- Backbone of a welding wire feeder; everything on it is live at 44 V.
- Datum: the wire, 30 in front of the plate, at the feed roll's height.
- Motor behind: shaft 28 at x = -27, four M8 screws round it.
- Pressure lever: M10 pivot at (22, -52). Its spring post, 22 wide, stands at (100, 25). Roll force 1000 N.
- Straightener blocks at (19.5, 130) and (-19.5, 215); setting post at (56, 130).
- Torch holder at y = -108, wire inlet at y = 276, roll guard at (-64, 72) and (66, -50).
- Insulating support behind at y = 340: 82.6 wide, M10 at ±24, ±35.
- The head should be light.
- 12 a year; flux dust.

All the rolls must share one flat face, so one plate carries them. I choose 15.9 mm 6061-T6: it is light, and it gives M6 threads 2.6 diameters and the M10 pivot 1.6.

The roll force acts 38 mm from the plate's middle. Counting only 100 mm of its height, bending is 1000 × 38 / (100 × 15.9² / 6) = 9 MPa.

The outline follows the parts. It reaches 115 mm to the right for the spring post and 80 mm to the left for the motor's screws, then narrows to 90 mm at the support. A 32 mm hole clears the shaft. The edges touch nothing, so plasma cutting is good enough; the holes, which set the positions, are drilled and tapped afterwards. The motor and support screws pass through from the front, where a key can reach them.

The part in CadQuery (millimetres):

```python
"""Feed plate, with y up and its back on z = 0. The wire runs along y at x = 0, z = 45.9; y = 0 is the feed roll's height."""

import cadquery as cq

T16 = 15.88
CLEAR = {4: 4.5, 5: 5.5, 6: 6.6, 8: 9, 10: 11, 12: 13.5, 16: 17.5, 20: 22}


def grid(xs, ys):
    return [(x, y) for x in xs for y in ys]


def corners(x, y):
    return grid((-x, x), (-y, y))


def spots(centres, points):
    return [(cx + x, cy + y) for cx, cy in centres for x, y in points]


SOCKET_SCREWS = [(-17, 0), (17, 0)]
WIRE_D = 4
FEED_Z = 2600
INSULATOR_Z = 2940
INSULATOR_SCREWS = corners(24, 35)
FEED_X = -27
FEED_SCREWS = [(-62, -42), (-62, 42), (-14, -52), (-14, 52)]
ROLL_BEARING = (15, 35, 11)
ROLL_X = (WIRE_D + ROLL_BEARING[1]) / 2
ROLLS = [(ROLL_X, 0), (ROLL_X, 130), (-ROLL_X, 215)]
LEVER_PIVOT = (22, -52)
SPRING_Y = 25
BLOCK_SCREWS = [(0, -27), (0, 27)]
POST_SCREWS = [(0, -17), (0, 17)]
POSTS = [(100, SPRING_Y), (56, ROLLS[1][1])]
INLET_Y = 276
ROLL_GUARD_SCREWS = [(-64, 72), (66, -50)]
HOLDER_Y = -108
HOLDER_SCREWS = [(-22, 16), (22, -16)]

plate = (
    cq.Workplane("XY")
    .polyline([(-80, -138), (45, -138), (115, -60), (115, 60), (72, 95), (72, 170), (45, 200), (45, 398), (-45, 398),
               (-45, 120), (-80, 85)])
    .close()
    .extrude(T16)
    .edges("|Z")
    .fillet(10)
)

result = (
    plate.faces(">Z").workplane(origin=(0, 0, T16))
    .pushPoints([(FEED_X, 0)]).hole(32)
    .pushPoints(FEED_SCREWS).hole(CLEAR[8])
    .pushPoints(spots([(0, INSULATOR_Z - FEED_Z)], INSULATOR_SCREWS)).hole(CLEAR[10])
    .pushPoints([LEVER_PIVOT]).hole(10)
    .pushPoints(ROLL_GUARD_SCREWS).hole(6)
    .pushPoints(spots([(0, HOLDER_Y)], HOLDER_SCREWS)).hole(8)
    .pushPoints(spots(ROLLS[1:], BLOCK_SCREWS)).hole(6)
    .pushPoints(spots(POSTS, POST_SCREWS)).hole(6)
    .pushPoints(spots([(0, INLET_Y)], SOCKET_SCREWS)).hole(6)
)
```
